This part carries a hand-operated toggle clamp on a fixture plate, held by four M6 cap screws (heads 10 mm) 20 mm apart lengthwise and 32 mm across. From the front screw row and the plate's face, a handle pivot lies 1.5 mm forward and 19 mm up, pulled up with 7.3 kN, and an arm pivot 22.5 mm back and 44.5 mm up, pushed down with 5.3 kN; both use 6.9 mm hardened bushes, the arm's tail is 5.15 mm thick, and the handle's straps run outside, 13.2 mm apart, with a 1.3 mm spring washer under each. A link 10.6 mm wide outside has its rounded lower end, 6.7 mm in radius, 1 mm forward and 46.5 mm up, and a 4 mm stop pin must fit at 22 mm from the handle pivot, 49, 66 or 83° back from upright; 30,000 are needed a year, for oily indoor use.

The two pivots pull against each other, so both belong in one pair of cheeks. I fold these from 2.5 mm S355MC strip in a progressive die, joined by a web at the rear, with a foot bent outward on each side. The grade matters: S355J2C does not take the 2 mm inside radius. The cheeks stand 5.6 mm apart, 0.45 mm more than the arm's tail, and measure 10.6 mm outside, which leaves the 1.3 mm for each washer.

The plates bear 7.3 kN / (2 × 2.5 × 6.9) = 212 MPa at the handle pivot. Pivot holes are 7 mm, made in line after folding.

The link's sides lie in the same planes as the cheeks. Their front edge therefore slopes at 45° and passes about 3 mm from the link's end.

The feet are 39 mm long and 45 mm wide overall. Their slots, 6.8 × 7.8 mm, forgive small errors in the lengthwise pitch. Three pairs of 4 mm holes take the stop pin.

The part in CadQuery (millimetres):

```python
"""Base. x runs back from the feet's front edge, 9.5 mm ahead of the front screw row; z runs up from the plate's face."""

from math import cos, radians, sin
import cadquery as cq

T = 2.5
FOLD_R = 2
ZONE = FOLD_R + T                             # from the outside of a fold to its flat wall
CHEEK_GAP = 5.6
HANDLE_PIVOT, ARM_PIVOT = (8, 19), (32, 44.5)
PIVOT_HOLE = 7
FOOT_L, FOOT_W, FOOT_R = 39, 45, 5
SLOT_W, SLOT_L, SLOT_PITCH, SLOT_SPAN = 6.8, 7.8, 20, 32
CHEEK_H, CHEEK_TOP, CHEEK_NOSE = 53, 10, 1.5
BACK_X, BACK_LOW, BACK_HIGH = 45, 12.5, 35    # with the stop pin out, the arm lands on this fold
PIN_D = 4
STOP_R, STOP_ANGLES = 22, (49, 66, 83)        # about the handle's pivot, from upright
STOP_HOLES = [(HANDLE_PIVOT[0] + STOP_R * sin(radians(a)), HANDLE_PIVOT[1] + STOP_R * cos(radians(a))) for a in STOP_ANGLES]
BASE_SIDE = [(BACK_X - ZONE, BACK_HIGH, 0), (FOOT_L, BACK_HIGH, 1.25), (FOOT_L, CHEEK_H, 3), (FOOT_L - CHEEK_TOP, CHEEK_H, 4),
             (-CHEEK_NOSE, CHEEK_H - (FOOT_L - CHEEK_TOP + CHEEK_NOSE), 10), (-CHEEK_NOSE, 13, 8), (0, 8, 8), (0, ZONE, 0),
             (FOOT_L, ZONE, 0), (FOOT_L, BACK_LOW, 1.25), (BACK_X - ZONE, BACK_LOW, 0)]

inside, outside = CHEEK_GAP / 2, CHEEK_GAP / 2 + T
diag = sin(radians(45))

# one cheek, with its pivot and stop holes
cheek = (
    cq.Workplane("XZ").workplane(offset=inside)
    .polyline([c[:2] for c in BASE_SIDE]).close()
    .pushPoints([HANDLE_PIVOT, ARM_PIVOT]).circle(PIVOT_HOLE / 2)
    .pushPoints(STOP_HOLES).circle(PIN_D / 2)
    .extrude(T)
)
for u, v, radius in BASE_SIDE:
    if radius:
        corner = cq.selectors.NearestToPointSelector((u, -(inside + T / 2), v))
        cheek = cheek.edges(corner).fillet(radius)

# its foot, with the bend up to the cheek
heel, toe = -inside - ZONE, -FOOT_W / 2
foot = (
    cq.Workplane("YZ")
    .moveTo(toe, 0)
    .lineTo(heel, 0)
    .threePointArc((heel + ZONE * diag, ZONE - ZONE * diag), (-inside, ZONE))
    .lineTo(-outside, ZONE)
    .threePointArc((heel + FOLD_R * diag, ZONE - FOLD_R * diag), (heel, T))
    .lineTo(toe, T)
    .close()
    .extrude(FOOT_L)
    .edges("|Z and <Y").fillet(FOOT_R)
)
slots = (
    cq.Workplane("XY").center(FOOT_L / 2, -SLOT_SPAN / 2)
    .rarray(SLOT_PITCH, 1, 2, 1).slot2D(SLOT_L, SLOT_W)
    .extrude(T)
)
half = cheek.union(foot.cut(slots))

# the web with both its bends, joining the cheeks at the back
wall, flat = BACK_X - ZONE, inside - FOLD_R
web = (
    cq.Workplane("XY").workplane(offset=BACK_LOW)
    .moveTo(BACK_X, -flat)
    .lineTo(BACK_X, flat)
    .threePointArc((wall + ZONE * diag, flat + ZONE * diag), (wall, outside))
    .lineTo(wall, inside)
    .threePointArc((wall + FOLD_R * diag, flat + FOLD_R * diag), (wall + FOLD_R, flat))
    .lineTo(wall + FOLD_R, -flat)
    .threePointArc((wall + FOLD_R * diag, -flat - FOLD_R * diag), (wall, -inside))
    .lineTo(wall, -outside)
    .threePointArc((wall + ZONE * diag, -flat - ZONE * diag), (BACK_X, -flat))
    .close()
    .extrude(BACK_HIGH - BACK_LOW)
)

result = half.union(web).union(half.mirror("XZ"))
```
